Part of a hand-tightened lock between two tubes of a telescopic pole. It is fixed to the outer tube's mouth and gives the lock its thread and its wedge. The datum is the mouth, forward positive.

- Outer tube: 26 mm outside, 24 mm bore.
- A slit plastic collet is pushed in from the front. It tapers at 5 degrees a side and is 24.64 mm across at +2.5 mm.
- A collar with an M30 x 1.5 internal thread from −6 to +12 mm pushes the collet with 450 N. When tight, its rear end is at −14.5 mm, and it needs 2 mm more for wear. A bead inside it starts at +16.5 mm.
- Guides 23.7 mm across must pass through on dismantling.
- When the pole closes, the rear end lands on a flat ring, 26.8 to 33.5 mm across.
- Along the pole: 200 N steady, 2 kN estimated snatch.
- Outdoors; 30,000 a year.

Thread, cone and tube seat have to be true to one another, so the sleeve is turned from 6061-T6 and anodised.

The rear bore is 26.2 mm, leaving 0.1 mm all round for epoxy, and reaches 18 mm back over the tube. That is about 1,440 mm² of bond, and a 2 kN snatch makes 1.4 MPa. The tube's end seats on an inner lip. The lip's bore is 24.2 mm, so the 23.7 mm guides still pass.

From the lip the cone opens at 5 degrees a side, to match the collet, up to the front end at +14 mm. That leaves 2.5 mm to the collar's bead. The M30 x 1.5 thread ends in a relief 28 mm across.

A 32 mm rim at the rear, 1.5 mm thick, takes the landing when the pole closes; the neck alone would offer a ring only 0.5 mm wide. The rim's front face is at −16.5 mm, which gives the collar its 2 mm.

The part in OpenSCAD (millimetres):

```openscad
// Small sleeve.

$fn = 96;

GLUE = 0.1;
BASE_D = 30;
STEP = 4;
MIDDLE_D = BASE_D - STEP;
SOCKET = 18;
RIM_L = 1.5;
RIM_R = 3;  // the rim leaves the collar 2 to take up scatter and wear
THREAD_R = 2;
THREAD_FROM = -6;
NECK_R = 1;
// the lip seats the tube, and lets the guide shells through
LIP_R = -0.9;
LEAD_IN = 0.4;
// the sleeve's conical mouth: 2 N m on the collar hold the tube with 270 N
CONE = tan(5);
NOSE = 14;

// A solid revolved about z, through [radius, z] points; radii count from outside.
module revolved(points, outside = 0) {
    rotate_extrude()
        translate([outside, 0])
            polygon(points);
}

function cone_r(z) = LIP_R + z * CONE;

d = MIDDLE_D;

rim = RIM_L - SOCKET;
revolved([
    [GLUE + LEAD_IN, -SOCKET], [RIM_R - 1, -SOCKET], [RIM_R, 1 - SOCKET], [RIM_R, rim], [NECK_R, rim],
    [NECK_R, THREAD_FROM - 1], [THREAD_R, THREAD_FROM], [THREAD_R, NOSE - 1], [NECK_R, NOSE],
    [cone_r(NOSE), NOSE], [LIP_R, 0], [GLUE, 0], [GLUE, LEAD_IN - SOCKET]
], d / 2);
```
